In a robot joint, this part holds a frameless motor's stator and the rotor's rear bearing in line with the gear, and carries the brake.

z starts at the gear's carrier, whose Ø60 spigot reaches in 5.5 mm.
- Stator: Ø60, core from z = 9.5 to 23.5, windings 3 mm longer at each end. A notch in its side, at z = 20.5, sets its angle. Its leads leave rearward, 27.5 mm off the axis.
- Bearing: 28 × 7, z = 28.5 to 35.5, thrust both ways.
- Brake and a 1 mm bearing retainer: from z = 35.5, three M2.5 screws on Ø37.
- The arm's seat: z = 3, in an Ø82.5 bore, eight M4 on Ø72. Behind it the hole is Ø64.
- Two M2 screws on Ø72 hold the unit together before mounting.
- Angles, counterclockwise as seen from the brake: leads 90°, notch 270°, brake screws 0, 120 and 240°, M2 screws 0 and 180°, M4 screws every 45° from 22.5°.

Peak motor torque is about 1.2 N m. Two per arm, 1,200 a year.

Everything here is round and must share one axis, so it is turned from 6061-T6 and then drilled.

The Ø60 bore takes both the carrier's spigot and the stator, which puts the motor in line with the gear. It ends at z = 23.5 in a step to Ø58, where the bonded core stops. The outside is Ø63.96 to pass the arm's Ø64 hole, which leaves a 2 mm wall, stiffened by the core inside it.

The rear wall is 7.85 mm thick. It holds the bearing's 6.85 mm bore and a 1 mm lip of Ø25.5; lip and retainer hold the outer ring both ways. The bearing may be up to 0.12 mm narrower than its nominal 7 mm, so in a bore 7 mm deep the ring could shift by that much when the thrust reverses. At 6.85 ±0.02 mm the ring always stands 0.01 to 0.17 mm proud, and the brake's screws draw the retainer onto it and clamp it against the lip. The three M2.5 threads run through the same wall. A Ø4.5 hole lets the leads out, and an M2 set screw from the side enters the stator's notch, so that leads and hole line up.

The Ø80 flange is 3 mm thick and fills the space between carrier and seat; the M4 screws pass through it.

The model, in OpenSCAD:

```openscad
// Motor housing 20. Here z starts at the gear's output face, so the brief's z = 0 is at 44; both run toward the brake.

$fn = 192;
eps = 0.01;

GEAR_SPIGOT = 2.5;
SEAL_W = 3;
SEAL_BACK_T = 0.8;
WAVE_GAP = 0.6;  // for the wave washer before the front bearing
BEARING_LIP_T = 1;
BEARING_PROUD = 0.15;  // of the housing's rear face, so that the retainer clamps even a bearing 0.12 under its nominal width
PLATE_T = 3;  // the flanges of front carrier and motor housing
POST_CIRCLE = 37;  // brake screws and board standoffs
WINDING_HEAD = 3;
STATOR_STEP = 1;
PLAY = 0.04;
LEAD_IN = 0.4;

gear_d = 80;
gear_length = 41;
bolt_circle = 72;
bolts = 8;
bolt_clearance = 4.5;
tie_screw = 2;
brake_screw = 2.5;
key_screw = 2;
lead_hole_d = 4.5;
can_d = 64;
stator_d = 60;
stator_length = 20;
bearing_d = 28;  // 6902
bearing_w = 7;

seat = gear_length + 2 * PLATE_T;
carrier_at = gear_length - GEAR_SPIGOT;
washer_at = carrier_at + SEAL_W + SEAL_BACK_T;
front_bearing = washer_at + WAVE_GAP;
stator_at = front_bearing + bearing_w + 0.6;
core_end = stator_at + stator_length - WINDING_HEAD;
rear_wall = stator_at + stator_length + 1;
rear_bearing = rear_wall + BEARING_LIP_T;
lip_d = bearing_d - 2.5;
retainer_at = rear_bearing + bearing_w;
lead_r = stator_d / 2 - 2.5;

face = gear_length + PLATE_T;
rear = retainer_at - BEARING_PROUD;
can = can_d - PLAY;
step = stator_d - 2 * STATOR_STEP;

function corner(p) = [p[0] / 2, p[1]];
function toward(a, b, distance) = a + distance * (b - a) / norm(b - a);

// Half the section of a round piece through (diameter, z) corners; a third number chamfers that corner.
module section(points) {
    n = len(points);
    polygon([
        for (k = [0 : n - 1])
            let (p = points[k])
            for (other = len(p) > 2 ? [points[(k + n - 1) % n], points[(k + 1) % n]] : [p])
                len(p) > 2 ? toward(corner(p), corner(other), p[2]) : corner(p)
    ]);
}

// Places on a bolt circle.
module bolt_circle(count, across, start = 0) {
    for (k = [0 : count - 1])
        rotate([0, 0, start + 360 * k / count])
            translate([across / 2, 0, 0])
                children();
}

// A hole along z that opens the faces at both ends.
module through(d, from, to) {
    translate([0, 0, from - eps])
        cylinder(d = d, h = to - from + 2 * eps);
}

// The set screw whose tip runs in the stator's notch, and so turns its leads to their hole.
module stator_key() {
    depth = (can_d - stator_d) / 2 + 0.1;
    rotate([0, 0, 270])
        translate([can_d / 2 - depth, 0, core_end - 3])
            rotate([0, 90, 0])
                cylinder(d = key_screw, h = depth + eps);
}

module motor_housing_holes() {
    bolt_circle(bolts, bolt_circle, 180 / bolts)
        through(bolt_clearance, face, seat);

    // The two screws that keep a cartridge together before it is mounted.
    bolt_circle(2, bolt_circle)
        through(tie_screw, face, seat);

    bolt_circle(3, POST_CIRCLE)
        through(brake_screw, rear_wall, retainer_at);

    translate([0, lead_r, 0])
        through(lead_hole_d, core_end, retainer_at);

    stator_key();
}

difference() {
    rotate_extrude()
        section([
            [stator_d, face, LEAD_IN],
            [gear_d, face, 0.3],
            [gear_d, seat, 0.3],
            [can, seat],
            [can, rear, 0.8],
            [bearing_d, rear, LEAD_IN],
            [bearing_d, rear_bearing],
            [lip_d, rear_bearing],
            [lip_d, rear_wall],
            [step, rear_wall],
            [step, core_end],
            [stator_d, core_end]
        ]);
    motor_housing_holes();
}
```
